- Gives a small toy robot its grip on hard floors and thin mats.
- Goes on a plastic hub: 19 mm across, 6 wide, with a ridge round its middle. The ridge is 0.6 high, 2.4 wide at the foot and 1.4 at the top.
- Running diameter about 24 mm.
- Turns in a housing slot that is 7.4 mm wide at most.
- Carries about 1.2 N and must pass on whatever torque the floor can take, roughly 12 mN m, without creeping round the hub or walking off it when the robot spins on the spot.
- Fitted by hand on the bench.
- 400,000 a year, indoors.

Grip calls for a soft material, and a thermoplastic elastomer gives it on an ordinary moulding press, without curing.

The tyre holds by its own stretch. Its bore is 18.5 mm for a 19 mm hub, a stretch of 2.7%, so it can be pulled on by hand and then grips all round. No cement is needed.

Friction alone would let it walk sideways when the robot spins. A groove in the bore follows the hub's ridge, with the same widths and the same undersize, and keeps the tyre in the middle. The groove is shallow and sloped, so that the soft tyre can be stripped off the mould's core.

It is 6 mm wide like the hub, which leaves 0.7 a side in the widest part of the slot. The outside is moulded at 24 mm, and its edges are rounded by 1 mm, so that they scrub less in a turn.

CAD program (CadQuery, mm):

```python
"""Tyre."""

import cadquery as cq

TYRE_D = 24
TYRE_W = 6
HUB_D = 19
TYRE_STRETCH = 0.5
TYRE_RIDGE = [(HUB_D / 2, -1.2), (HUB_D / 2 + 0.6, -0.7), (HUB_D / 2 + 0.6, 0.7), (HUB_D / 2, 1.2)]

r, w, grip = TYRE_D / 2, TYRE_W / 2, (HUB_D - TYRE_STRETCH) / 2
tyre = (
    cq.Workplane("XZ")
    .polyline([(grip, -w), (r, -w), (r, w), (grip, w), *[(u - TYRE_STRETCH / 2, v) for u, v in TYRE_RIDGE[::-1]]])
    .close()
    .revolve(360, (0, 0), (0, 1))
    .edges(cq.selectors.RadiusNthSelector(-1))
    .fillet(1)
)

result = tyre
```
